A tracked mower carries each track on a ledge that is folded outward from its side wall. This stiffener stands square to both, in the corner between them, and keeps the ledge from bending up. Take the corner of the wall's outer face and the ledge's top as datum: the ledge reaches 86 mm out, and the bend between them has a 4 mm inside radius. A 25.4 mm square tube runs along the wall, touching it, and climbs rearward at 10.9°; its centre passes the stiffener's middle plane 65.6 mm above the ledge. The tube must run through unbroken and be joined here. At worst the whole 137 kg rests on one track, 109 mm out from the wall, which gives 146 N m; assume this piece takes it alone. It lives in mud and wet grass. The yearly need is 2,000.

A triangular plate carries this load mostly along its sloping edge, so little metal is wasted. I cut it by laser from 4.76 mm S355 and weld it to wall, ledge and tube. It is 72 mm wide at the foot and 165 mm high. The inner corner is clipped by 8 mm, which clears the 4 mm bend.

The tube needs a notch 25.4 mm deep. Cut at 10.9°, the tube is 25.9 mm high; its climb through the plate's thickness adds 0.9 mm, and 0.5 mm is for fitting. That makes 27.3 mm.

The notch leaves 18 mm of plate, measured level, at its upper corner, the weakest place. With the strip's middle 34 mm from the wall, 146 N m puts 4.3 kN into it: 4,300 / (18 × 4.76) = 50 MPa on average. That is low for S355, and the welded tube helps further.

The model, in FreeCAD:

```python
"""Middle gusset."""

import math
import FreeCAD as App
import Part
from FreeCAD import Vector

WALL_T = 3.04
PLATE_T = 4.76
GUSSET_YS, GUSSET_W, GUSSET_H = (-209, 10), 72, 165
SIDE_TUBE, SIDE_TUBE_ENDS = 25.4, ((GUSSET_YS[0] + PLATE_T / 2, 165), (376, 277))  # the square tube's width, and its two ends as (rearward, height above ground) on the mower
BEAM_TOP = 138


def heading(a, b):
    return math.degrees(math.atan2(b[1] - a[1], b[0] - a[0]))


SIDE_TUBE_ANGLE = heading(*SIDE_TUBE_ENDS)
height = GUSSET_H
astride = GUSSET_YS[1]

points = [(8, 0), (GUSSET_W, 0), (GUSSET_W, 8), (9, height), (0, height), (0, 8)]
outline = Part.makePolygon([Vector(u, v, -PLATE_T / 2) for u, v in points + points[:1]])
gusset = Part.Face(outline).extrude(Vector(0, 0, PLATE_T))

rounded = [Vector(GUSSET_W, 8, 0), Vector(9, height, 0)]
gusset = gusset.makeFillet(4, [e for e in gusset.Edges if any((e.CenterOfMass - p).Length < 0.001 for p in rounded)])

(y, z), slope = SIDE_TUBE_ENDS[0], math.radians(SIDE_TUBE_ANGLE)
middle = z + (astride - y) * math.tan(slope) - BEAM_TOP - WALL_T
opening = SIDE_TUBE / math.cos(slope) + PLATE_T * math.tan(slope) + 0.5
gusset = gusset.cut(Part.makeBox(2 * SIDE_TUBE, opening, PLATE_T + 2, Vector(-SIDE_TUBE, middle - opening / 2, -PLATE_T / 2 - 1)))

result = gusset
Part.show(result)
```
